This link of a robot arm carries the wrist. Datum: the wrist axis, which is y; x points forward along the roll axis.

- At x = −217 it meets a Ø124 flange with a Ø74 pilot 2 high, a Ø5 pin at y = 53, and M5 threads on Ø106: three above, three below, 24° apart.
- The wrist is 70 wide; its tail swings within a 76 radius.
- The wrist's reducer (body Ø70, flange Ø90, twelve M3 on Ø84) seats at y = −46. Its Ø72 × 9 idle bearing lies from y = 38 to 47.
- A 40 square motor, 108 long, stands across the link at x = −135 and slides 3 either way. Its plate, with four M4 on 42 × 59, lies on y = −46.
- Leads arrive through a Ø17 tube on the roll axis.
- On the bearing's side, two lead clips and an earth screw each take an M5 thread at x = −92, with z = 14, −14 and 0. A tube clip takes an M4 on top, at x = −128, y = 10.
- A 5 mm gauge sets the wrist's zero. It drops through a notch in the front edge of the bearing's side, whose floor is 52.5 from the wrist axis.

The hand holds 59 N, 302 ahead of the wrist axis. Belt and leads must be shielded from coolant. 200 a year.

The link has to be a fork in front and a hollow box behind, with a motor through it. At 200 a year that suits a sand casting in A356 round one core, with the seats milled afterwards.

The fork is 72 wide, 1 mm clear of the wrist on each side. Its root lies at x = −88, 12 mm behind the wrist's swing. The box behind has 7 mm walls above and below, and a window through both cheeks lets the motor in and leaves room to tension the belt.

Each cheek has a 14 mm deep pocket inside a flat rim. One takes the reducer's flange and the motor plate, the other the leads, and a lid can close on each rim. Both lids must be hollow: the pulleys stand 12 mm beyond one rim, and the motor's plugs 14 mm beyond the other. The pocket floors leave 10 mm of metal for the reducer's threads.

At the root the load gives 59 N × 0.519 m = 31 N m. The two rows of M5 are about 100 mm apart, so each row takes some 0.3 kN. Milled scallops make room for their heads and the key.

CAD program (CadQuery, mm):

```python
"""Forearm."""

import math
import cadquery as cq

FOREARM = 355  # J3 to the wrist centre
NOTCH = 5
NOTCH_FLOOR = 52.5  # from the axis
STOCK = 3
LEAD_IN = 0.5
TIGHT = 0.02
PITCH = {3: 0.5, 4: 0.7, 5: 0.8}
TAP_DRILL = {3: 2.5, 4: 3.3, 5: 4.2}
CLEAR = {3: 3.4, 4: 4.5, 5: 5.5}
DRILL_POINT = 140
J5_UNIT_PCD, J5_UNIT_N, J5_UNIT_M, J5_UNIT_BODY = 84, 12, 3, 70  # flat type
SMALL_DOWEL = (5, 12)  # clocks the forearm on its flange, and the gripper on the tool flange
J4_OUT_Z = 20
J5_BELT_PITCH, J5_BELT_TEETH, J5_PULLEY_TEETH = 3, 126, 36  # two equal pulleys
J5_SPAN = (J5_BELT_TEETH - J5_PULLEY_TEETH) * J5_BELT_PITCH / 2
CLIP_SCREW = 13
J4_SEAT = 108
J5_BEARING = (55, 72, 9)
SMALL_PLATE_SCREWS = (42, 59)
J4_OUTPUT = J4_SEAT + J4_OUT_Z
DISC_RADIUS = 62
DISC_FRONT = 10
DISC_PILOT = 74
FOREARM_ROOT = J4_OUTPUT + DISC_FRONT - FOREARM
ROOT_THICK, ROOT_BOLTS, ROOT_SPREAD, CONE_END = 13, 106, 24, (-140, 39)
CHEEK_RADIUS, CHEEK_HALF, CHEEK_BACK, CHEEK_FACE = 57, 46, -193, 60
SPINE_HALF, FORK_HALF, FORK_ROOT = 41, 36, -88
POCKET_FLOOR, POCKET_RIM = 46, 10.5
CAVITY, CAVITY_HALF, MOTOR_WINDOW = (-182, -96), 34, (-172, -102, 23)
SIDE_SCREWS = [(x, z * side) for x, z in ((-158, 41), (-88, 41), (35, 38)) for side in (1, -1)]
CLIP_X = -128
CHEEK_CLIP_X, CHEEK_CLIP_Z = -92, 27  # the J5 leads are clamped above the earth screw, and the J6 leads below


def level(z, x=0, y=0, up=1):
    """A plane that looks up, or down."""
    return cq.Plane(origin=(x, y, z), xDir=(1, 0, 0), normal=(0, 0, up))


def side(y, x=0, z=0, out=-1):
    """A plane that looks toward -y, with its own y upward, or toward +y."""
    return cq.Plane(origin=(x, y, z), xDir=(1, 0, 0), normal=(0, out, 0))


def end(x, z=0, out=1):
    """A plane that looks toward +x or -x, with its own y upward."""
    return cq.Plane(origin=(x, 0, z), xDir=(0, out, 0), normal=(out, 0, 0))


def polar(radius, angle):
    return radius * math.cos(math.radians(angle)), radius * math.sin(math.radians(angle))


def circle_of(pcd, count, start=0):
    return [polar(pcd / 2, start + 360 * k / count) for k in range(count)]


def corners(width, height, x=0, y=0):
    return [(x + i * width / 2, y + j * height / 2) for i, j in ((1, 1), (-1, 1), (-1, -1), (1, -1))]


def outline(points):
    """A polygon; a third number rounds that corner."""
    shape = cq.Sketch().polygon([p[:2] for p in points] + [points[0][:2]])
    for x, y, size in (p for p in points if len(p) == 3):
        shape = shape.reset().vertices(cq.selectors.NearestToPointSelector((x, y, 0))).fillet(size)
    return shape.reset()


def turn(profile, plane=cq.Plane.XY()):
    """Revolves a profile of (radius, height) about the normal of a plane."""
    section = cq.Plane(origin=plane.origin, xDir=plane.xDir, normal=plane.yDir * -1)
    return cq.Workplane(section).placeSketch(outline(profile)).revolve(360, (0, 0, 0), (0, 1, 0))


def raise_from(plane, sketch, amount):
    return cq.Workplane(plane).placeSketch(sketch).extrude(amount)


def pad(width, height, radius, x=0, y=0):
    return outline([(*p, radius) for p in corners(width, height, x, y)])


def plain(plane, points, d, depth):
    return cq.Workplane(plane).pushPoints(points).circle(d / 2).extrude(-depth)


def blind(plane, points, d, depth, core, core_depth):
    """Holes that end in the narrower hole of the drill that goes before a tap or reamer."""
    tip = core_depth + core / 2 / math.tan(math.radians(DRILL_POINT / 2))
    tool = turn([(0, 0), (d / 2, 0), (d / 2, -depth), (core / 2, -depth), (core / 2, -core_depth), (0, -tip)]).val()
    return cq.Workplane(plane).pushPoints(points).eachpoint(lambda place: tool.moved(place), True, combine=True)


def tapped(plane, points, m, depth, through=False):
    if through:
        return plain(plane, points, m, depth)
    return blind(plane, points, m, depth, TAP_DRILL[m], depth + 3 * PITCH[m])


def reamed(plane, points, d, depth):
    return blind(plane, points, d, depth, round(d - 0.2, 1), depth + 1.5)


def bored(plane, d, depth):
    """A seat, H7, with its lead-in."""
    r = d / 2
    return turn([(0, 0), (r + LEAD_IN, 0), (r, -LEAD_IN), (r, -depth), (0, -depth)], plane)


ROOT_FACE = end(FOREARM_ROOT, out=-1)
ROOT_POINTS = [polar(ROOT_BOLTS / 2, middle + k * ROOT_SPREAD) for middle in (90, 270) for k in (-1, 0, 1)]
ROOT_DOWEL = [polar(ROOT_BOLTS / 2, 0)]
SCALLOP, SCALLOP_LENGTH = 11, 72
SCALLOP_PLAN = pad(SCALLOP_LENGTH, SCALLOP + 6, 3.5)  # room for the root's screw heads and their key
SCALLOP_FLOORS = [level(z - math.copysign(SCALLOP / 2, z), FOREARM_ROOT + ROOT_THICK + SCALLOP_LENGTH / 2, y, math.copysign(1, z)) for y, z in ROOT_POINTS]
FORK = pad(200, 2 * FORK_HALF, 11, x=FORK_ROOT + 100)
J5_PLATE_POINTS = corners(*SMALL_PLATE_SCREWS, x=-J5_SPAN)
FOREARM_CLIP = [(CLIP_X, 10)]
FOREARM_HOLES = {
    "pilot": bored(ROOT_FACE, DISC_PILOT, 4),
    "bolts": plain(ROOT_FACE, ROOT_POINTS, CLEAR[5], ROOT_THICK),
    "dowel": reamed(ROOT_FACE, [(-y, z) for y, z in ROOT_DOWEL], SMALL_DOWEL[0], SMALL_DOWEL[1] / 2 + 1),
    "unit bore": bored(side(-POCKET_FLOOR), J5_UNIT_BODY, POCKET_FLOOR - FORK_HALF),
    "unit": tapped(side(-POCKET_FLOOR), circle_of(J5_UNIT_PCD, J5_UNIT_N, 15), J5_UNIT_M, POCKET_FLOOR - FORK_HALF, True),
    "motor plate": tapped(side(-POCKET_FLOOR), J5_PLATE_POINTS, 4, POCKET_FLOOR - FORK_HALF, True),
    "bearing seat": bored(side(POCKET_FLOOR, out=1), J5_BEARING[1] - TIGHT, POCKET_FLOOR - FORK_HALF - 2),
    "bearing shoulder": plain(side(FORK_HALF + 2, out=1), [(0, 0)], J5_UNIT_BODY, 2),
    "lead clips": tapped(side(POCKET_FLOOR, out=1), [(CHEEK_CLIP_X, way * (CHEEK_CLIP_Z - CLIP_SCREW)) for way in (1, -1)], 5, 9.5),
    "earth": tapped(side(POCKET_FLOOR, out=1), [(CHEEK_CLIP_X, 0)], 5, 9),
    "near cover": tapped(side(-CHEEK_FACE), SIDE_SCREWS, 3, 7),
    "far cover": tapped(side(CHEEK_FACE, out=1), SIDE_SCREWS, 3, 7),
    "clip seat": plain(level(SPINE_HALF + STOCK + 1), FOREARM_CLIP, 20, 2),
    "clip": tapped(level(SPINE_HALF + STOCK - 1), FOREARM_CLIP, 4, SPINE_HALF + STOCK - 1 - CAVITY_HALF, True),
}


def cheek(less=0):
    """The keyhole outline of the forearm's sides."""
    half, back, radius = CHEEK_HALF - less, CHEEK_BACK + less, CHEEK_RADIUS - less
    shape = outline([(back, 0), (back + 3, -half, 34 - less), (0, -half), (0, half), (back + 3, half, 34 - less)])
    neck = cq.selectors.BoxSelector((-CHEEK_RADIUS, -CHEEK_RADIUS, -1), (-1, CHEEK_RADIUS, 1))
    return shape.circle(radius).clean().reset().vertices(neck).fillet(20 + less).reset()


def forearm_outside():
    quarter = [(CHEEK_FACE + 1, CHEEK_RADIUS + 2), (FORK_HALF - 2, CHEEK_RADIUS + 2), (FORK_HALF - 3, CHEEK_HALF + 1), (FORK_HALF - 10, SPINE_HALF, 6)]
    upper = quarter + [(-y, *rest) for y, *rest in quarter[::-1]]
    waist = upper + [(y, -z, *r) for y, z, *r in upper[::-1]]
    root = [(0, FOREARM_ROOT), (DISC_RADIUS, FOREARM_ROOT), (DISC_RADIUS, FOREARM_ROOT + ROOT_THICK, 10), CONE_END[::-1], (0, CONE_END[0])]
    boss = cq.Solid.makeCone(10, 7, STOCK + 4, cq.Vector(*FOREARM_CLIP[0], SPINE_HALF - 3), cq.Vector(0, 0, 1))
    return (
        raise_from(side(CHEEK_FACE), cheek(), 2 * CHEEK_FACE)
        .intersect(raise_from(end(CHEEK_BACK - 1), outline(waist), 300))
        .union(turn(root, end(0)))
        .union(cq.Workplane(obj=boss))
    )


def forearm_room():
    """All that the core forms."""
    start, finish, half = MOTOR_WINDOW
    window = outline([(start, 0), (start + 1, -half, 6), (finish - 1, -half, 6), (finish, 0), (finish - 1, half, 6), (start + 1, half, 6)])
    return (
        raise_from(side(FORK_HALF), pad(CAVITY[1] - CAVITY[0], 2 * CAVITY_HALF, 6, x=sum(CAVITY) / 2), 2 * FORK_HALF)
        .faces("|Y")
        .edges()
        .fillet(3)
        .union(raise_from(side(POCKET_FLOOR + STOCK), window, 2 * (POCKET_FLOOR + STOCK)))
        .union(cq.Workplane(end(FOREARM_ROOT - STOCK)).circle(CAVITY_HALF - 1).extrude(CAVITY[0] + 8 - FOREARM_ROOT + STOCK))
    )


forearm = forearm_outside().cut(forearm_room())
forearm = forearm.cut(raise_from(level(-CHEEK_RADIUS - 1), FORK, 2 * (CHEEK_RADIUS + 1)))
for out in (-1, 1):
    forearm = forearm.cut(raise_from(side(out * POCKET_FLOOR, out=out), cheek(POCKET_RIM), CHEEK_FACE - POCKET_FLOOR))
for floor in SCALLOP_FLOORS:
    forearm = forearm.cut(raise_from(floor, SCALLOP_PLAN, DISC_RADIUS))
for holes in FOREARM_HOLES.values():
    forearm = forearm.cut(holes)

# A round-bottomed slot from the rim toward the axis of the joint
notch = (
    cq.Workplane(side(CHEEK_FACE, out=1))
    .center(NOTCH_FLOOR + 2 * NOTCH, 0)
    .slot2D(4 * NOTCH, NOTCH)
    .extrude(FORK_HALF - CHEEK_FACE)
)

result = forearm.cut(notch)
```
